The worm of a rotary table turns in a round carrier, which the user swings 60 degrees to take it out of mesh. This part keeps the carrier in the body and ends the swing. Datum: the boss face; angles run anticlockwise from the working switch lever, seen from outside.

- Boss: 57 mm across, 37 mm bore; four M4 holes on a 47 mm circle, at 22.5 degrees and every 90.
- Carrier: lip 40 x 3 mm on the boss face, then a 36.8 mm neck. It turns freely without end float.
- The worm pushes outward with 890 N.
- A switch collar, 52 mm across, turns 10.5 mm off the datum. Its arc track, 5 mm wide and 3 mm deep at 22.5 mm radius, meets a 4 mm stop at 45 degrees with 380 N.
- Chips and cutting oil; 1,500 a year.

No end float and free turning together need a finer fit than two turned depths give, so the ring is adjustable. Its recess is 2.7 mm deep over the 3 mm lip, which leaves 0.3 mm between ring and boss. Four M4 cap screws pull the ring in, and four M4 jack screws between them push against the boss.

The 37 mm bore, with its chamfer, leaves a shoulder from 38 to 40 mm to hold the lip: 890 N / 123 mm² = 7 MPa. Free-cutting steel, turned from bar and satin chromed, is ample for that.

The outer face lies at 10 mm, 0.5 mm from the switch collar, so the cap screws are sunk 4.5 mm to keep their 4 mm heads below it. A 5.5 mm deep seat at 45 degrees takes a pressed-in 4 mm dowel as the stop. With 5 mm of dowel in the ring, the mean bearing stress is 380 N / (4 x 5 mm²) = 19 MPa.

The model, in build123d:

```python
"""Retaining ring."""

from math import cos, radians, sin
from build123d import *

SLIP = 0.02
EDGE = 0.5
CLEAR = {4: 4.5, 6: 6.6, 10: 11}
SINK = {4: 7.5, 6: 11}
BOSS_D = 57
CARRIER_D = 37
LIP_D = 40
LIP_T = 3
RETAINER_T = 10
RETAINER_PCD = 47
RETAINER_SCREWS = 4
RETAINER_SINK = 4.5
RETAINER_GAP = 0.3  # cap screws draw the ring against jack screws until the carrier's lip has no float
PIN_D = 4
PIN_L = 8
PIN_OUT = 3
PIN_R = 22.5
PIN_ANGLE = 45
DOWN = (Align.CENTER, Align.CENTER, Align.MAX)
CUT = Mode.SUBTRACT


def polar(r, angle):
    return r * cos(radians(angle)), r * sin(radians(angle))


def circle_of(d, count):
    """Places on a bolt circle that straddles the X axis."""
    return [polar(d / 2, (k + 0.5) * 360 / count) for k in range(count)]


def step(d, z0, z1, c0=0, c1=0):
    """One diameter of a turned outline, with its chamfers (negative in a bore)."""
    return [(d - 2 * c0, z0)] * bool(c0) + [(d, z0 + abs(c0)), (d, z1 - abs(c1))] + [(d - 2 * c1, z1)] * bool(c1)


def turned(outside, inside=None, mode=Mode.ADD):
    """Revolves what lies between two outlines of (diameter, z), both with z rising."""
    inside = inside or [(0, outside[0][1]), (0, outside[-1][1])]
    with BuildSketch(Plane.XZ) as section:
        Polygon([(d / 2, z) for d, z in outside + inside[::-1]], align=None)
    revolve(section.sketch, Axis.Z, mode=mode)


def drilled(d, depth):
    Cylinder(d / 2, depth, align=DOWN, mode=CUT)


RETAINER_HOLES, JACK_HOLES = (circle_of(RETAINER_PCD, 2 * RETAINER_SCREWS)[k::2] for k in (0, 1))  # cap screws on the boss's M4 holes, jack screws midway between them
PIN_SEAT = PIN_D - SLIP, PIN_L - PIN_OUT + EDGE
RETAINER = step(BOSS_D, RETAINER_GAP, RETAINER_T, EDGE, EDGE), step(LIP_D + EDGE, RETAINER_GAP, LIP_T) + step(CARRIER_D, LIP_T, RETAINER_T, -EDGE, -EDGE)

with BuildPart() as retainer:
    turned(*RETAINER)
    with Locations([(*at, RETAINER_T) for at in RETAINER_HOLES]):
        CounterBoreHole(CLEAR[4] / 2, SINK[4] / 2, RETAINER_SINK)
    with Locations(JACK_HOLES):
        Hole(4 / 2)
    with Locations((*polar(PIN_R, PIN_ANGLE), RETAINER_T)):
        drilled(*PIN_SEAT)

result = retainer.part
```
